In a hub motor wheel the axle and the wound core stand still. This part joins them. Heights count from the core's mid-plane, positive toward the wheel's outer face.

- Core: bore 57.0 mm, 28 mm long, centred on the mid-plane. A tongue 4 mm wide stands 1 mm inward along its whole length.
- Axle: seat 19.03 mm across from -6 to +10, ending at a 22 mm collar at -6 and a 24 mm shim at +10.
- Key in the axle: 6 mm wide, 14 mm long with round ends, centred at +2, its top 12 mm from the axis, at the same angle as the tongue.
- Coil insulation at both core ends starts at 60.2 mm diameter.
- Leads circle the axle from -7 downward and reach out to radius 25.2.
- Torque 18 N m at peak; the winding may reach 140 °C.
- 20,000 a year.

The part is a wheel: a rim for the core, a hub for the axle and a 3 mm web between. At 20,000 a year it is die-cast in A380, with 2.5 degrees of draft both ways from the web; core seat and bore are then turned. The keyway and the tongue's groove have no draft, so they are broached last.

The rim is 57.08 mm across, a press fit that tightens as the aluminium warms. A lip of 59.6 mm stops the core and stays inside the coil insulation. A groove 4.1 mm wide takes the tongue.

The hub starts at -6, against the collar, and the web at 0. That leaves the well below free for the leads, with the rim's bore opening from 50 mm. A small nose ends 0.2 mm from the shim, so the carrier can't creep off.

The keyway carries 18 N m at about 10.35 mm radius, 1,740 N. Over 21.5 mm² of key flank that is 81 MPa, about half the alloy's yield. Six windows lighten the web.

The part in FreeCAD (millimetres):

```python
"""Stator carrier."""

import math
import FreeCAD as App
import Part
from FreeCAD import Vector

LEAD_IN = 0.5
CORE_BORE = 57
SHEET_T = 0.5
SHEETS = 56
CORE_L = SHEETS * SHEET_T
TONGUE_W, TONGUE_H = 4, 1
CORE_PRESS = 0.08
CARRIER_LIP_D, CARRIER_LIP_T = 59.6, 3.5
CARRIER_RIM_BORE = 50
CARRIER_HUB_D = 34
CARRIER_HUB_L = 15
CARRIER_NOSE_D, CARRIER_NOSE_H = 21.4, 0.8  # the shim stops it, 0.2 away
CARRIER_WEB_T = 3
CARRIER_DRAFT = 2.5
CARRIER_WINDOWS, SPOKE_W, WINDOW_RIM = 6, 6, 1.5
TONGUE_PLAY = 0.1
SEAT_D, SEAT_Z = 19, -6
KEY_W = 6
KEY_HUB_DEPTH = 2.8


def tan(degrees):
    return math.tan(math.radians(degrees))


def turned(outline, rounds=()):
    """A solid of revolution about z from (radius, z) corners; rounds lists (corner, radius)."""
    points = [Vector(x, 0, z) for x, z in outline]
    face = Part.Face(Part.makePolygon(points + points[:1]))
    solid = face.revolve(Vector(0, 0, 0), Vector(0, 0, 1), 360)
    if rounds:
        radius = rounds[0][1]
        edges = [e for e in solid.Edges if isinstance(e.Curve, Part.Circle)
                 and any(math.hypot(e.Curve.Radius - x, e.Curve.Center.z - z) < 1e-4 for (x, z), _ in rounds)]
        solid = solid.makeFillet(radius, edges)
    return solid


CARRIER_WEB_Z = SEAT_Z + CARRIER_HUB_L / 2
CARRIER_BACK = -CORE_L / 2 - CARRIER_LIP_T
CARRIER_NOSE_Z = SEAT_Z + CARRIER_HUB_L + CARRIER_NOSE_H


def window_outline(z, inset):
    """Rounded outline of the window centred on +x, at height z and drawn in by inset."""
    inner = CARRIER_HUB_D / 2 + WINDOW_RIM + inset
    outer = CARRIER_RIM_BORE / 2 - WINDOW_RIM - inset
    side, radius = SPOKE_W / 2 + inset, 2 - inset
    corners = []
    for reach, centre_reach in ((inner, inner + radius), (outer, outer - radius)):
        y = side + radius
        centre = Vector(math.sqrt(centre_reach ** 2 - y ** 2), y, 0)
        on_arc = centre * (reach / centre_reach)
        on_side = Vector(centre.x, side, 0)
        middle = centre + ((on_arc + on_side) * 0.5 - centre).normalize() * radius
        corners.append([on_arc, middle, on_side])
    # from the inner arc along the spoke to the outer arc
    turn = App.Rotation(Vector(0, 0, 1), -180 / CARRIER_WINDOWS)
    a = [turn.multVec(p) + Vector(0, 0, z) for p in corners[0] + corners[1][::-1]]
    b = [Vector(p.x, -p.y, p.z) for p in a]
    curves = [
        Part.Arc(a[0], a[1], a[2]),
        Part.LineSegment(a[2], a[3]),
        Part.Arc(a[3], a[4], a[5]),
        Part.Arc(a[5], Vector(outer, 0, z), b[5]),
        Part.Arc(b[5], b[4], b[3]),
        Part.LineSegment(b[3], b[2]),
        Part.Arc(b[2], b[1], b[0]),
        Part.Arc(b[0], Vector(inner, 0, z), a[0]),
    ]
    return Part.Wire([c.toShape() for c in curves])


def carrier_wheel():
    """Rim with its stop lip, pierced web and solid hub."""
    rim, hub, seat = CARRIER_RIM_BORE / 2, CARRIER_HUB_D / 2, (CORE_BORE + CORE_PRESS) / 2
    back, front, draft = CARRIER_WEB_Z - CARRIER_WEB_T / 2, CARRIER_WEB_Z + CARRIER_WEB_T / 2, tan(CARRIER_DRAFT)
    hub_end, nose = SEAT_Z + CARRIER_HUB_L, hub - (back - SEAT_Z) * draft
    roots = [(hub, back), (rim, back), (rim, front), (hub, front)]
    wheel = turned([(0, SEAT_Z), (nose, SEAT_Z), *roots[:2], (rim + (back - CARRIER_BACK) * draft, CARRIER_BACK),
                    (CARRIER_LIP_D / 2, CARRIER_BACK), (CARRIER_LIP_D / 2, -CORE_L / 2), (seat, -CORE_L / 2),
                    (seat, CORE_L / 2 - LEAD_IN), (seat - LEAD_IN, CORE_L / 2), (rim + (CORE_L / 2 - front) * draft, CORE_L / 2),
                    *roots[2:], (nose, hub_end), (CARRIER_NOSE_D / 2 + CARRIER_NOSE_H, hub_end), (CARRIER_NOSE_D / 2, CARRIER_NOSE_Z), (0, CARRIER_NOSE_Z)],
                   [(root, 1) for root in roots])
    window = Part.makeLoft([window_outline(back, 0), window_outline(front, CARRIER_WEB_T * tan(5))], True, True)
    for i in range(CARRIER_WINDOWS):
        wheel = wheel.cut(window.rotated(Vector(0, 0, 0), Vector(0, 0, 1), (i + 0.5) * 360 / CARRIER_WINDOWS))
    return wheel


r = SEAT_D / 2
carrier = carrier_wheel()
carrier = carrier.cut(turned([(0, SEAT_Z), (r + LEAD_IN, SEAT_Z), (r, SEAT_Z + LEAD_IN), (r, CARRIER_NOSE_Z), (0, CARRIER_NOSE_Z)]))
key_depth = r + KEY_HUB_DEPTH
carrier = carrier.cut(Part.makeBox(key_depth, KEY_W, CORE_L, Vector(-key_depth, -KEY_W / 2, -CORE_L / 2)))
# groove for the laminations' tongues
groove_x, groove_w = TONGUE_H + 2 * TONGUE_PLAY - CORE_BORE / 2, TONGUE_W + TONGUE_PLAY
carrier = carrier.cut(Part.makeBox(TONGUE_W, groove_w, 2 * CORE_L, Vector(groove_x - TONGUE_W, -groove_w / 2, -CORE_L)))

result = carrier
Part.show(result)
```
